- Carries a free-running acetal track wheel on one side of a 15.88 mm aluminium plate; there is no outer support.
- Datum: the plate's outer face. The hole is 12.1 mm. Behind the plate there is room for a 2.5 mm washer and an M12 lock nut 14.4 mm high.
- The wheel's 16 mm bore runs from 10.1 to 75.1 mm, with 0.5 mm of end play wanted on each side. A recess 32 mm across surrounds the inner end of the bore, and the wheel's inner face is at 4.1 mm.
- A 24 mm cap with an M6 screw retains the wheel.
- Worst load: 600 N across the axle at 52 mm, with the robot standing on deck.
- Runs flooded with sea water, without grease. 120 a year.

Sea water is the only lubricant, so I pair the acetal with 316, turned from bar. The journal is 15.85 mm in the 16 mm bore, which leaves room for the acetal to swell. It is 66 mm long for a 65 mm hub, giving the end play.

The load bends the journal most where it leaves the collar: 600 N x 42.5 mm = 25.5 N m, or 65 MPa. At the plate it is 31 N m, which would put 184 MPa into a bare 12 mm stud. A 28 mm collar, 9.6 mm thick, is clamped on the plate and takes that bending there. It fits inside the wheel's recess.

The M12 stud is 35 mm long, for plate, washer and nut. Flats 24 mm across hold the axle while the nut is tightened, before the wheel goes on. They run through the collar's whole 9.6 mm, so that an ordinary 24 mm spanner, about 10 mm thick, slides on over the journal. Flats only 7 mm long would leave a full 28 mm rim, 2.6 mm thick, at the collar's outer end, and the spanner would not go on between rim and plate. The outer end is tapped M6.

CAD program (build123d, mm):

```python
"""Road axle. z = 0 is the stud's inner end and z points outboard; the plate's outer face, the brief's datum, is at z = 35."""

from itertools import groupby
from build123d import *

SIDES = (1, -1)
UP = (0, 0, 1)
DOWN = (0, 0, -1)
ON_BASE = (Align.CENTER, Align.CENTER, Align.MIN)
PITCH = {3: 0.5, 4: 0.7, 5: 0.8, 6: 1, 8: 1.25, 10: 1.5, 12: 1.75}
EDGE = 0.5  # lead-in chamfer of turned pieces
TUBE = 30
RAIL_X = 282
OUTSIDE = RAIL_X + TUBE / 2
BELT_X = 365
WHEEL_WIDTH = 96
ROAD_RECESS, ROLLER_RECESS, COLLAR_RECESS = (42, 25), (28, 7), (32, 6)  # diameter, depth
TRACK_PLATE = 15.88
PLATE_FACE = OUTSIDE + TRACK_PLATE
WHEEL_FACE = BELT_X - WHEEL_WIDTH / 2
WHEEL_PLAY = 0.5


def both(*points):
    """Each point and its twin on the other side."""
    return [(s * p[0], *p[1:]) for s in SIDES for p in points]


def seat(at, up, across=None):
    return Location(Plane(origin=at, x_dir=across, z_dir=up))


def plain(d, depth, along, places, **more):
    return [dict(at=at, along=along, d=d, depth=depth, **more) for at in places]


def tapped(size, depth, along, places, pitch=None, through=False, drilled=None, **more):
    """Tapped holes; a blind one is drilled three pitches deeper than its thread."""
    pitch = pitch or PITCH[size]
    core = round(size - pitch + 0.01, 1) if size < 14 else round(2 * (size - pitch)) / 2
    return plain(core, depth if through else drilled or depth + 3 * pitch, along, places, tap=size, pitch=pitch, tap_depth=depth, through=through, **more)


def drill(holes):
    """Cuts the holes into the piece that is being built."""
    for _, alike in groupby(holes, lambda hole: [value for key, value in hole.items() if key not in ("at", "along")]):
        hole, *others = alike
        with Locations(*[seat(each["at"], each["along"]) for each in (hole, *others)]):
            Cylinder(hole["d"] / 2, hole["depth"], align=ON_BASE, mode=Mode.SUBTRACT)
            if "tap" in hole:
                Cylinder(hole["tap"] / 2, hole["tap_depth"], align=ON_BASE, mode=Mode.SUBTRACT)
            if "countersink" in hole:
                Cone(hole["countersink"] / 2, 0, hole["countersink"] / 2, align=ON_BASE, mode=Mode.SUBTRACT)


def length_of(steps):
    return sum(step[1] for step in steps)


def stepped(steps):
    """(radius, z) points of steps (diameter, length) and tapers (diameter, length, end diameter), from z = 0 up."""
    points, z = [], 0
    for d, length, *end in steps:
        for point in ((d / 2, z), ((end[0] if end else d) / 2, z + length)):
            if point not in points:
                points.append(point)
        z += length
    return points


def turned_outline(outside, bore=None, edge=EDGE):
    """Half section of a turned piece, with a chamfer on each square outer corner."""
    corners = stepped(outside) + stepped(bore or [(0, length_of(outside))])[::-1]
    points = []
    for a, b, c in zip([corners[-1], *corners], corners, [*corners[1:], corners[0]]):
        before, after = Vector(b) - Vector(a), Vector(c) - Vector(b)
        if edge and b[0] > 0 and before.normalized().cross(after.normalized()).Z > 0.999:
            size = min(edge, 0.4 * before.length, 0.4 * after.length)
            points += [tuple(Vector(b) - before.normalized() * size)[:2], tuple(Vector(b) + after.normalized() * size)[:2]]
        else:
            points.append(b)
    return points


def half_section(points):
    return Plane.XZ * Face(Wire.make_polygon(points))


def turned(outside, bore=None, edge=EDGE):
    return half_section(turned_outline(outside, bore, edge))


def cut_grooves(grooves):
    """Outside grooves: root diameter, start, width."""
    for root, start, width in grooves:
        revolve(half_section([(root / 2, start), (root, start), (root, start + width), (root / 2, start + width)]), Axis.Z, mode=Mode.SUBTRACT)


def cut_flats(across, start, height):
    with Locations(*both((across, 0, start))):
        Box(across, 2 * across, height, align=ON_BASE, mode=Mode.SUBTRACT)


def round_piece(outside, bore=None, grooves=(), holes=(), edge=EDGE, flats=None):
    """A turned and drilled piece, with or without spanner flats. Steps are (diameter, length) from z = 0 up."""
    with BuildPart() as part:
        revolve(turned(outside, bore, edge), Axis.Z)
        cut_grooves(grooves)
        if flats:
            cut_flats(*flats)
        drill(holes)
    return part.part


def tapped_end(size, depth, z):
    return tapped(size, depth, DOWN if z else UP, [(0, 0, z)])


HUB_FACE = WHEEL_FACE + COLLAR_RECESS[1]
ROAD_HUB, ROLLER_HUB = (WHEEL_WIDTH - COLLAR_RECESS[1] - depth for _, depth in (ROAD_RECESS, ROLLER_RECESS))


def stub_axle(hub):
    """M12 stud, collar and journal, with a tapped end for the cap."""
    outside = [(12, STUD_LENGTH), (28, COLLAR), (15.85, hub + 2 * WHEEL_PLAY)]
    return dict(outside=outside, holes=tapped_end(6, 12, length_of(outside)))


STUD_LENGTH = 35
COLLAR = HUB_FACE - PLATE_FACE - WHEEL_PLAY
AXLE_FLATS = (24, STUD_LENGTH, COLLAR)  # across, start, height: right through the collar, so that a spanner slides on over the journal
ROAD_AXLE = stub_axle(ROAD_HUB)

result = round_piece(**ROAD_AXLE, flats=AXLE_FLATS)
```
